Design the lower front crossbar of a spring operating mechanism. It ties two upright side plates together, low down at their front edges.

- The plates are 5 mm thick and stand 95 mm apart inside.
- On the bar's axis, 8 mm behind the plates' front edges, each plate has a hole countersunk from outside for an M6 x 16 screw, whose head lies flush.
- A pinion shaft runs parallel to the bar, 17.4 mm behind and 21.7 mm above its axis. It measures 22.4 mm over its teeth and must turn freely.
- The bar takes the screws' clamping force. The mechanism's working forces pass through the plates and not through it.
- Nothing else is fastened to it.
- Yearly need: 1,500. It works in indoor air between -25 and +40 °C.

The bar only has to keep two plates 95 mm apart, so it is a length of 16 mm square S235, sawn, tapped at both ends and zinc-plated. The bar stock already has its finished section, so no side needs machining.

With the axis 8 mm behind the plates' edges, a 16 mm section brings its front face flush with them. The nearest corner of the bar stays 5.4 mm clear of the pinion's teeth.

The end faces cover the plates' holes with plenty to spare, and 5 mm of steel remains between each M6 thread and the nearest flat. Through the 5 mm plate, a 16 mm screw reaches 11 mm into the bar. The threads are 14 mm deep in holes drilled to 17 mm, so the screw cannot bottom before its countersunk head is tight.

One screw at each end does not stop a square bar from turning while it is tightened. It has to be held level with the plates' front edges during assembly.

The part in OpenSCAD (millimetres):

```openscad
// Bottom bar.

$fn = 96;

TAP_DRILL = 5;             // for the M6 thread
BLIND_THREAD = [14, 17];   // depth of the thread and of the drilled hole
DRILL_POINT = 140;         // the angle in which the drilled hole ends
INNER = 47.5;
BOTTOM_BAR = 16;

size = BOTTOM_BAR;
thread = 6;
eps = 0.01;

// Blind tapped hole, from its mouth at the origin up along z
module tapped_hole(d) {
    threaded = BLIND_THREAD[0];
    drilled = BLIND_THREAD[1];
    core = TAP_DRILL / 2;
    rotate_extrude()
        polygon([
            [0, -eps],
            [d / 2, -eps],
            [d / 2, threaded],
            [core, threaded],
            [core, drilled],
            [0, drilled + core / tan(DRILL_POINT / 2)]
        ]);
}

module tapped_ends(d, span) {
    translate([span[0], 0, 0]) rotate([0, 90, 0]) tapped_hole(d);
    translate([span[1], 0, 0]) rotate([0, -90, 0]) tapped_hole(d);
}

difference() {
    cube([2 * INNER, size, size], center = true);
    tapped_ends(thread, [-INNER, INNER]);
}
```
